Needed: 400 a year of the piece that holds the lower end of a drive's guide rod, four to a robot. Undoing it must let the whole drive sink out of the frame.

The datum is the axis of the 12 mm rod at its lower face, which is 11 mm in diameter with an M6 thread. A horizontal ledge of the frame lies level with that face. Its flat underside begins 29.5 mm to one side of the axis and ends at 48.5. It has two M5 threads, 40.5 mm from the axis and 20 mm apart.

The rod's upper end is located exactly by a reamed hole, whereas the ledge may be off by half a millimetre after welding. The spring lifts the rod with up to 66 N, and the wheel pushes it sideways with up to 70 N. Screw heads included, nothing may hang more than 7 mm below the ledge. Expect floor dust and grit.

A flat plate under both rod and ledge is enough, laser-cut from 3 mm S235 and zinc plated against the damp that floor dirt holds.

The spring's 66 N bends it over the ledge's near edge, 29.5 mm from the rod. That is 1.9 N m on a section about 32 mm wide, 49 mm³, so 40 MPa. With an M6 button head of 3.3 mm the stack is 6.3 mm high, inside the 7 allowed.

The rod's hole is a plain 6.6 mm clearance. The two ledge holes are 6.5 mm for M5 screws, so the foot can shift 0.75 mm any way and follow the rod, whose place is set at its upper end. Tight holes here would bend the rod instead.

The outline widens from 24 mm behind the rod to 36 mm beyond the screws, which leaves each of them about 7 mm from its hole's centre to the edge. Corners are rounded to 4 mm.

The model, in CadQuery:

```python
"""Guide foot. Holds a guide rod under a bulkhead's ledge, which lies at +y. z = 0 is its upper face."""

import cadquery as cq

FRAME_T = 3.04
CLEAR = {3: 3.4, 4: 4.5, 5: 5.5, 6: 6.6, 8: 9}
LOOSE = {4: 5.8, 5: 6.5, 6: 7.5, 8: 10}  # holes that take up a weldment's scatter
POST_Y = 110
SLIDE_Y = POST_Y
GUIDE_SEAT_W = 24
FOOT_SCREWS, FOOT_SCREW_Y, FOOT_EDGE, FOOT_R = 20, 150.5, 8, 4
SIDES = (-1, 1)  # one ledge screw on each side of the rod's axis

heel, toe, reach = GUIDE_SEAT_W / 2, FOOT_SCREWS / 2 + FOOT_EDGE, FOOT_SCREW_Y - SLIDE_Y
foot = (
    cq.Workplane("XY")
    .polyline([(-heel, -heel), (heel, -heel), (toe, reach + FOOT_EDGE), (-toe, reach + FOOT_EDGE)])
    .close()
    .extrude(-FRAME_T)
    .edges("|Z")
    .fillet(FOOT_R)
    .faces(">Z")
    .workplane(origin=(0, 0, 0))
    .hole(CLEAR[6])
    .pushPoints([(s * FOOT_SCREWS / 2, reach) for s in SIDES])
    .hole(LOOSE[5])
)

result = foot
```
